An arm swings up and down to guard a wafer pod; its bracket also holds the drive. Origin on the arm's axis, at mid-arm: x away from the pod, y toward the motor, z up.

The arm's near face is at y 3. Its 10 mm journal runs in a plain bush, 12 outside, with a 1 mm flange. The gearmotor's mounting face is at y 11, with M3 threads at x ±9, z −8 and 25. It gives up to 1 N m, and the arm must stop dead at both ends: lowered, its heel's underside is at z −6; raised, its back is at x 6.

Two sensors, 30 × 12 × 8, see the arm lowered and raised. They lie flat beside it, centred at (32, 0) and (23, 36) in x and z, each with an M3 screw at x +3 and a 2.4 mm peg at x −4 from its centre.

The floor is at z −27, with M3 threads at x 22 and 41, y 17.5. A wall stands at x −17, and another plate begins at z 50. 600 a year.

Bush, motor and both stops have to agree with one axis, so they all belong in one solid piece: 6061-T6, milled on both sides and anodised.

The upright plate is 7 mm thick. That fills the 8 mm between arm and motor but for the bush's flange. The arm therefore sweeps past with 1 mm to spare, and the motor's screw heads are sunk 3.2 mm.

A small block at x −16 to −12.5 rises to z −6 and catches the lowered heel. For the raised end a 4 mm pin is pressed in at x 8, z 15, so that its side meets the arm's back at x 6. It meets the arm 15 mm above the axis and sees 1 N m / 0.015 m = 67 N.

The foot is 6 mm thick and points to the motor's side, out of the arm's way. The sensors screw straight to the plate.

The part in FreeCAD (millimetres):

```python
"""Guard bracket."""

import FreeCAD as App
import Part
from FreeCAD import Vector

FLOOR_T = 8
GUARD_Z = 35
GUARD_BRACKET, GUARD_REST, GUARD_TAIL = (4, 11), (-16, -12.5), 14  # the faces of the bracket and of its rest, from the arm's pivot
CLEAR = {3: 3.4, 4: 4.5, 5: 5.5, 6: 6.6, 8: 9}
COUNTERBORE = {3: 6.5, 4: 8, 5: 10, 6: 11}
TIGHT = 0.03
WORM_BOX_L = 46  # gearbox length
WORM_END = 14.5  # from the shaft to the gearbox's far end
WORM_HX = 33  # fixing holes, along the gearbox
WORM_HY = 18  # fixing holes, across
WORM_HOLES = [(WORM_END - (WORM_BOX_L + sx * WORM_HX) / 2, sy * WORM_HY / 2) for sx in (-1, 1) for sy in (-1, 1)]


def block(x, y, z):
    """A pad between limits."""
    return Part.makeBox(x[1] - x[0], y[1] - y[0], z[1] - z[0], Vector(x[0], y[0], z[0]))


def bore(d, y, x, z):
    """A round hole along Y, from y[0] to y[1]."""
    return Part.makeCylinder(d / 2, y[1] - y[0], Vector(x, y[0], z), Vector(0, 1, 0))


GUARD_MOTOR_SCREWS = [(v, -u) for u, v in WORM_HOLES]  # the gearbox stands along Z
GUARD_SENSORS = [(GUARD_TAIL + 18, 0), (23, 36)]  # lowered and raised
GUARD_FOOT_SCREWS = [(x, GUARD_BRACKET[1] + 6.5) for x in (22, 41)]


def sensor_holes(x, z):
    """A thread for its screw, and a hole for the peg that keeps it from turning."""
    return [bore(3, GUARD_BRACKET, x + 3, z), bore(2.5, GUARD_BRACKET, x - 4, z)]


def make_guard_bracket():
    sole, (face, back) = FLOOR_T - GUARD_Z, GUARD_BRACKET
    plate = block((GUARD_REST[0], 47), GUARD_BRACKET, (sole, 44))
    corners = [e for e in plate.Edges if e.CenterOfMass.z > 43.9 and abs(e.Length - (back - face)) < 0.01]
    plate = plate.makeFillet(5, corners)
    foot = block((GUARD_REST[0], 47), (back, back + 12), (sole, sole + 6))
    rest = block(GUARD_REST, (-3, face), (sole, -6))
    bracket = plate.multiFuse([foot, rest]).removeSplitter()

    holes = [bore(12, GUARD_BRACKET, 0, 0), bore(4 - TIGHT, GUARD_BRACKET, 8, 15)]
    for x, y in GUARD_FOOT_SCREWS:
        holes.append(Part.makeCylinder(CLEAR[3] / 2, 6, Vector(x, y, sole)))
    for x, z in GUARD_MOTOR_SCREWS:
        seat = back - 3.8
        clearance = bore(CLEAR[3], GUARD_BRACKET, x, z)
        counterbore = bore(COUNTERBORE[3], (face, seat), x, z)
        holes.append(clearance.fuse(counterbore))
    for x, z in GUARD_SENSORS:
        holes += sensor_holes(x, z)
    for hole in holes:
        bracket = bracket.cut(hole)
    return bracket.removeSplitter()


result = make_guard_bracket()
Part.show(result)
```
